The cabinet's cooling air, an estimated 6000 m³/h, rises through the cooler and leaves by an opening in the roof. At the front and rear of that opening there is a gap between the roof and the cooler's tanks, and air from the pressurised cabinet would escape through it, past the cooler's core. Design one seal that fits both places: two per machine, 1600 a year.

- The gap is 28.5 mm high, from the tank's flat top to the roof's underside. It varies with the folding and mounting of large sheet parts.
- The opening is 476 mm long between two folded lips, which close its other sides.
- Outward from the opening's edge, the tank's top is 29 mm wide at the front and 44 mm at the rear.
- The tanks hold oil and compressed air, at about 90 °C.

The roof is lowered from above and must come off again without tools for the seal.

The seal must fill a gap that differs from cabinet to cabinet, and push only lightly on the roof. A soft foam strip does this; it is cut from sheet as a plain block and glued to the roof, so it lifts off with it. As it lies on a tank at about 90 °C, the foam must be a grade rated for steady use at 100 °C or more.

Free, the strip is 40 mm high. The roof squeezes it to 28.5 mm, by 11.5 / 40 = 29%. If the gap comes out 3 mm larger, 8.5 mm of squeeze is left and the strip still seals.

It is 25 mm wide. At the front, where less of the tank is free, that leaves 4 mm of the flat top, so the same strip serves front and rear. Its length of 476 mm equals the distance between the lips, which close the two other sides.

The part in CadQuery (millimetres):

```python
"""Cooler seal. Drawn free: the roof squeezes it onto the cooler's tank by 29%.

x = 0 is the middle of the cabinet's length, z = 0 the floor, and y = 0 the strip's own rear side.
The strip's top lies at the roof's underside.
"""

import cadquery as cq

HEIGHT = 1560
SHEET = 1.5
TOP_Z = HEIGHT - SHEET
ROOF_X0 = 112
ROOF_X1 = 588
COOLER_SEAL = (25, 40)

width, high = COOLER_SEAL

result = (
    cq.Workplane("XY", origin=(ROOF_X0, 0, TOP_Z - high))
    .box(ROOF_X1 - ROOF_X0, width, high, centered=False)
)
```
